Please draw the arm that holds a support roller behind a wall crawler. It swings up by 4 degrees against a spring when the roller meets a weld.

From the pivot's centre, outward and up:

- Pivot: a bush, 12 mm outside and 20 long, pressed in. The bracket's slot is 20.4 mm wide.
- Roller: M12 stud, 18 mm long, at 132 out and 5 down; the wheel is 62 mm across. The left and right arms carry it on opposite sides.
- Spring: 25 mm across, stands 12 up, centred 50 out. It presses with 1,730 N at rest and 2,280 N at full swing.
- Stop screw: M10, up through the spring, with a 20 mm washer 12 below the pivot's level. At assembly it must start its thread while the arm hangs 18 degrees down.
- End stop: a bracket face 4 mm inward of the pivot, free from 23 to 33 up.

Wet and salty. 120 a year.

At full swing the roller sees 2,280 × 50 / 132 = 864 N. That bends the arm most under the spring, just where the stop screw needs a hole.

I mill it from 6061-T6, 20 mm thick and 24 mm high, anodised. The hole is a slot, 20 mm along the arm and 11 mm wide, set 2.5 mm outward, so the upright screw still passes with the arm hanging 18 degrees down. It leaves two walls of 4.5 mm, on which spring and washer bear. There, 864 N on an 82 mm lever gives 71 N m over 864 mm³: 82 MPa, leaving ample room for the roller's twist.

A horn rises 31 mm above the pivot. Its inner face slopes by 4 degrees, so at the end of the swing it lies flat on the bracket instead of striking with an edge.

The M12 thread goes right through, so the roller screws in from either side and one arm serves left and right.

CAD program (CadQuery, mm):

```python
"""Tail arm."""

from math import cos, radians, sin
import cadquery as cq

ROLLER_D = 62
ROLLER_STUD = (12, 18)
ROLLER_CLEAR = 9
TAIL_PIVOT, TAIL_REACH, TAIL_LEVER, TAIL_SWING = (17, 45), 132, 50, 4    # out from the back plate and up; from the pivot to roller and spring; degrees
TAIL_BASE = 13
TAIL_ARM_T = 20
TAIL_ARM_H = 24
TAIL_HORN = 31
TAIL_BUSH = 12
TAIL_ROD_SLOT, TAIL_ROD_SHIFT = (20, 11), 2.5      # the screw passes the slot and finds its thread with the arm 18 degrees down, where the spring is slack
TAIL_SPRING = (12.5, 25, 40)
TAIL_SPRING_Y = TAIL_PIVOT[0] + TAIL_LEVER
ROLLER_AT = (TAIL_PIVOT[0] + TAIL_REACH, ROLLER_D / 2 + ROLLER_CLEAR)


def tail_arm_outline():
    """Seen from the side: x out from the crawler's back plate, y up from the floor, so the pivot's centre is at (17, 45). The horn above the pivot lies flat on the bracket at the end of the swing."""
    (x, z), (far, low), r, swing = TAIL_PIVOT, ROLLER_AT, TAIL_ARM_H / 2, radians(TAIL_SWING)
    horn = lambda up: (x + (TAIL_BASE - x + up * sin(swing)) / cos(swing), z + up)
    tip, seat_end = horn(TAIL_HORN), TAIL_SPRING_Y + TAIL_SPRING[1]
    return [(x - r, z - r, r - 1), (seat_end, z - r, 30), (far - r, low - r, 30), (far + r, low - r, 8), (far + r, low + r, 8), (far - r, low + r, 30), (seat_end, z + r, 30),
            (x + 2 * r, z + r, 10), (tip[0] + 6, tip[1], 2), tip, (*horn(TAIL_HORN / 2), 10), (x - r, z + r / 2, 10)]


corners = tail_arm_outline()
part = (
    cq.Workplane("XY")
    .workplane(offset=-TAIL_ARM_T / 2)
    .polyline([c[:2] for c in corners])
    .close()
    .extrude(TAIL_ARM_T)
)
for x, y, *radius in corners:
    if radius:
        part = part.edges(cq.selectors.NearestToPointSelector((x, y, 0))).fillet(radius[0])

part = (
    part.faces(">Z")
    .workplane(origin=(0, 0, 0))
    .pushPoints([TAIL_PIVOT])
    .hole(TAIL_BUSH)
    .pushPoints([ROLLER_AT])
    .hole(ROLLER_STUD[0])
)

rod_slot = (
    cq.Workplane("XZ", origin=(TAIL_SPRING_Y + TAIL_ROD_SHIFT, TAIL_PIVOT[1], 0))
    .slot2D(*TAIL_ROD_SLOT)
    .extrude(TAIL_ARM_H, both=True)
)

result = part.cut(rod_slot)
```
